- The top end of an air spring. A heavy table top rests on it loose, and it closes the bellows below.
- Datum: the spring's upper end plane. The table's painted steel underside is 35 mm above it.
- Bellows neck: 72 mm bore, with its bead seated 8 mm below the datum.
- Clamp ring: 156 mm outside, with a 130 mm recess and six M5 threads on a 114 mm circle that open 8 mm below the datum.
- A stop sleeve, 45 mm long, hangs on the axis from an M10 x 65 screw. Its upper end sits 22 mm below the datum.
- A rubber stop, 66 mm across, lies 32 mm below the datum at float and must be met after a 10 mm fall.
- Loads: 2.7 kN down; 6.3 kN of pull from the sleeve's screw.
- Air at 6 bar below, so no leak path upward.
- Yearly need: 1,200.

One turned piece of 6061-T6 fills the 35 mm up to the table and reaches down into the bellows. The disc is 168 mm across, so it covers the clamp ring. After its 1 mm edge chamfer, a 166 mm face spreads 2.7 kN at 0.13 MPa on the underside of the top.

Below the datum, a 129.85 mm land, 8 mm high, centres the clamp ring and carries the bead. A 73.6 mm spigot, slightly larger than the neck bore, backs the rubber. It ends 22 mm down, where it meets the rubber stop after the 10 mm fall.

The M10 screw enters 65 - 45 = 20 mm, two diameters, which suits steel in aluminium. Its thread is 24 mm deep and blind, so air cannot escape through it. The six clamp screws lie outside the bead's seal. They are countersunk in the top face, which leaves it flat for the table. Anodising protects the visible rim.

CAD program (CadQuery, mm):

```python
"""Load plate, drawn upside down: z = 0 is the datum, and +Z points down into the bellows."""

from math import radians, tan
import cadquery as cq

HEIGHT = 800
TOP_T = 145
UNDER = HEIGHT - TOP_T
Z_CAP = 500
SPRING_H = 120
NECK_D = 80
RUBBER_T = 4
LAND_D = 130
LAND_H = 8
LAND_PLAY = 0.15
CLAMP_CIRCLE = 114
CLAMP_SCREWS = 6
CLAMP_SCREW = 5
CLAMP_SINK_D = 11.6
LOAD_D, LOAD_T, LOAD_EDGE = 168, UNDER - Z_CAP - SPRING_H, 4
SPIGOT_D, SPIGOT_H, SPIGOT_LEAD = NECK_D - 2 * RUBBER_T + 1.6, 22, 2  # tight in the neck
STOP_SCREW = 10
STOP_TAP_H = 24
CLEARANCE = {3: 3.4, 5: 5.8, 6: 6.6}
TAP_DRILL = {3: 2.5, 5: 4.2, 6: 5, 10: 8.5}


def tapped(size, depth, top):
    """A tapped blind hole down from the height top, ending in the drill's point."""
    d = TAP_DRILL[size]
    drill_end = top - depth - 2 * (size - d)
    point = d / 2 / tan(radians(59))
    return (
        cq.Workplane("XZ")
        .polyline([
            (0, top),
            (size / 2, top),
            (size / 2, top - depth),
            (d / 2, top - depth),
            (d / 2, drill_end),
            (0, drill_end - point),
        ])
        .close()
        .revolve(360, (0, 0), (0, 1))
    )


def bead_seat(plate, top):
    """The land under a bead, the spigot inside it, and the holes of the collar's screws."""
    land = cq.Workplane("XY").circle((LAND_D - LAND_PLAY) / 2).extrude(LAND_H)
    spigot = cq.Workplane("XY").circle(SPIGOT_D / 2).extrude(top).faces(">Z").edges().chamfer(SPIGOT_LEAD)
    return (
        plate.union(land)
        .union(spigot)
        .faces("<Z")
        .workplane(origin=(0, 0, 0))
        .polarArray(CLAMP_CIRCLE / 2, 0, 360, CLAMP_SCREWS)
        .cskHole(CLEARANCE[CLAMP_SCREW], CLAMP_SINK_D, 90)
    )


plate = (
    cq.Workplane("XY")
    .circle(LOAD_D / 2)
    .extrude(-LOAD_T)
    .faces(">Z")
    .edges()
    .chamfer(LOAD_EDGE)
    .faces("<Z")
    .edges()
    .chamfer(1)
)
plate = bead_seat(plate, SPIGOT_H)
plate = plate.cut(tapped(STOP_SCREW, STOP_TAP_H, SPIGOT_H))

result = plate
```
